The robot's drive wheels need a white cover over the hub. It must hide the axle screw, stay on over door sills, and come off without damage when someone has to reach that screw.

The wheel is bought. Its outer face is flat to 138 mm diameter. Inside is a round recess of 112 mm, with a groove 115 mm in diameter and 4 mm wide that begins 16 mm below the face. The axle screw's head ends 7 mm below the face.

The cover carries no load beyond its own weight and knocks from shoes. Keep it within 5 mm of the wheel's face, so that it doesn't catch on door frames. Two per robot, 24 a year.

The groove invites a snap fit, so there is no screw to show. I print disc and hooks as one piece in PA12, which bends without cracking and needs no tool at 24 a year.

The disc is 136 mm across, just inside the flat face, and 3 mm thick with a bevelled edge. Behind it stand four hooks, 12 mm wide and 1.6 mm thick. Their barbs measure 113.6 mm across, so each bends 0.8 mm to pass the recess. Over 17 mm of length that strains the root by 1.5 × 1.6 × 0.8 / 17² = 0.7%, which PA12 takes repeatedly.

The back of each barb slopes at 45 degrees, so a firm pull frees it. For that pull there is a notch in the rim, with a pocket 1.2 mm high under the disc for a flat screwdriver. It sits beside a hook, where the pull is needed.

The model, in CadQuery:

```python
"""Wheel cap."""

import cadquery as cq

WHEEL_Y = 184
WHEEL_W = 45
WHEEL_CAP_D = 136
WHEEL_RECESS = 112
PRY_NOTCH = (12, 3, 9, 1.2)  # in the cap's rim: width and depth, and how far and high it runs on under the cap; depth and reach count from y = -68, so the round rim leaves the notch 2.5 deep beside the hook and nothing at its far end
BLOCK_Y = 128


def turned(profile):
    """A profile of (diameter, z), revolved about z."""
    return cq.Workplane("XZ").polyline([(d / 2, z) for d, z in profile]).close().revolve(360, (0, 0, 0), (0, 1, 0))


WHEEL_IN = WHEEL_Y - BLOCK_Y
WHEEL_OUT = WHEEL_IN + WHEEL_W


def make_wheel_cap():
    """White disc, with four hooks that snap into the groove of the wheel's recess, and let go over a ramp of 45 degrees.
    z runs outward along the axle, and the wheel's outer face lies at z = 99."""
    face, catch = WHEEL_OUT - 2, WHEEL_OUT - 18
    hooks = turned([(WHEEL_RECESS - 3.6, catch - 3.8), (WHEEL_RECESS - 1.4, catch - 3.8), (WHEEL_RECESS + 1.6, catch - 1.2), (WHEEL_RECESS + 1.6, catch - 0.8), (WHEEL_RECESS - 0.4, catch + 0.2),
                    (WHEEL_RECESS - 0.4, face), (WHEEL_RECESS - 3.6, face)])
    hooks = hooks.cut(cq.Workplane("XY").rarray(76, 76, 2, 2).rect(64, 64).extrude(face))
    disc = turned([(0, face), (WHEEL_CAP_D, face), (WHEEL_CAP_D, face + 1.5), (WHEEL_CAP_D - 6, face + 3), (0, face + 3)])
    width, depth, reach, height = PRY_NOTCH
    corner = cq.Workplane("XY", origin=(8, -WHEEL_CAP_D, face))
    return (
        hooks.union(disc)
        .cut(corner.box(width, WHEEL_CAP_D / 2 + depth, 3, centered=False))
        .cut(corner.box(width, WHEEL_CAP_D / 2 + reach, height, centered=False))
    )


result = make_wheel_cap()
```
